- Holds the two side plates of a crane trolley parallel and at their distance.
- Datum: the inner face of one plate and the axis of its hole.
- The other plate's inner face is 244 mm away. Both are 15 mm thick, with a 17.5 mm hole for an M16 screw of class 10.9 on the same axis.
- Moving rollers and gears leave a free radius of 55 mm round the axis.
- Load: up to 9 kN of push or pull between the plates, with tilting from the wheels.
- The plates must come apart again for service.
- Wet, salty hall.
- 40 pieces a year.

Length is what this piece is for: both ends are faced square at 244 mm, so that the plates stand parallel once they are screwed up.

A solid bar threaded at each end needs no long bolt, and each plate can be taken off by itself. The M16 threads are 26 mm deep. A 35 mm screw through the plate reaches 20 mm into them and doesn't bottom.

The screw's preload, not the 9 kN, sets the diameter. About 100 kN presses the plate on to the end face. On a 40 mm bar, the ring between the chamfers has 880 mm² and sees 114 MPa; on a 30 mm bar it would be about 280 MPa. Bright S355 bar has its diameter ready, so the lathe only faces, drills and taps. Paint protects it.

The model, in OpenSCAD:

```openscad
// Spacer bar.

$fn = 96;

EDGE = 1;  // chamfer of the bar's ends and of the threads' mouths
PITCH = 2;  // M16
PLATE_T = 15;
PLATE_Y = 137;
PLATE_GAP = 2 * (PLATE_Y - PLATE_T);
SPACER_D = 40;
SPACER_TAP = [16, 26];  // diameter, depth of thread
eps = 0.01;

// A round bar on the z axis with both ends chamfered.
module bar(d, length) {
    r = d / 2;
    rotate_extrude()
        polygon([
            [0, 0], [r - EDGE, 0], [r, EDGE],
            [r, length - EDGE], [r - EDGE, length], [0, length]
        ]);
}

// A blind tapped hole on the axis, from its mouth at z = 0 up to the drill's point.
module tapped(d, depth) {
    core = (d - PITCH) / 2;
    floor_z = depth + 3 * PITCH;
    rotate_extrude()
        polygon([
            [0, -eps], [d / 2 + EDGE + eps, -eps], [d / 2, EDGE],
            [d / 2, depth], [core, depth], [core, floor_z],
            [0, floor_z + core / tan(59)]
        ]);
}

difference() {
    bar(SPACER_D, PLATE_GAP);
    tapped(SPACER_TAP[0], SPACER_TAP[1]);
    translate([0, 0, PLATE_GAP])
        mirror([0, 0, 1])
            tapped(SPACER_TAP[0], SPACER_TAP[1]);
}
```
